Two cables and an air line leave a robot's link arm for a free loop across the elbow, and their clamp block must be held 190 mm off the arm's side. Measured from the plane of the block's seat and from the centre line, the arm offers a flat pad from 10 to 82 mm, reaching 34 mm to one side and 58 mm to the other, with M8 threads at 24 mm (16 mm to the narrow side) and 64 mm (16 mm to the wide side); an earth terminal takes the wide side beyond 41 mm. The block measures 30 × 52 mm on its seat and is held by two M6 screws, 36 mm apart across the centre line, that reach 5 mm past it; allow 50 N in any direction at the block, for 200 arms a year.

The block stands square to the pad, so an angle of one bent strip does the job. I laser-cut it from 5 mm S235, bend it once and powder coat it.

The strip is 64 mm wide, which carries the 52 mm block and stays 9 mm clear of the earth terminal. The foot is 78 mm long and takes both M8 screws in 9 mm holes. The upright is 210 mm high and ends 5 mm above the block. The bend has an inside radius of 5 mm, and its rounded heel falls in the 10 mm before the pad begins.

A 50 N pull at 190 mm gives 9.5 Nm. At the first foot hole 55 mm of width remains, so the stress is 9,500 / (55 × 5² / 6) = 41 MPa, far below yield. The M6 threads are cut straight into the sheet: 5 mm gives five turns and saves nuts behind the stay.

CAD program (CadQuery, mm):

```python
"""Trunk stay."""

import cadquery as cq

CLEAR = {3: 3.4, 4: 4.5, 5: 5.5, 6: 6.6, 8: 9, 10: 11, 12: 13.5, 16: 17.5}
STAY_W = 64
STAY_T = 5
STAY_L = 210
STAY_FOOT = 78
CLEAT_OUT = 190


def bent(foot, length, thickness, width):
    """An L-shaped strip, bent at an inner radius of one thickness."""
    outer = 2 * thickness
    return (
        cq.Workplane("XZ")
        .moveTo(foot, 0)
        .lineTo(outer, 0)
        .tangentArcPoint((0, outer), relative=False)
        .lineTo(0, length)
        .lineTo(thickness, length)
        .lineTo(thickness, outer)
        .tangentArcPoint((outer, thickness), relative=False)
        .lineTo(foot, thickness)
        .close()
        .extrude(width / 2, both=True)
    )


STAY_SCREWS = [(24, -16), (64, 16)]
CLEAT_AT = cq.Plane((0, 0, CLEAT_OUT), (0, 0, 1), (-1, 0, 0))  # on the stay
CLEAT_SCREWS = [(0, -18), (0, 18)]
CLEAT_M = 6  # tapped right through the stay

screw_holes = cq.Workplane("XY").pushPoints(STAY_SCREWS).circle(CLEAR[8] / 2).extrude(2 * STAY_T, both=True)
cleat_holes = cq.Workplane(CLEAT_AT).pushPoints(CLEAT_SCREWS).circle(CLEAT_M / 2).extrude(-(STAY_T + 2))

stay = bent(STAY_FOOT, STAY_L, STAY_T, STAY_W).cut(screw_holes).cut(cleat_holes)

result = stay
```
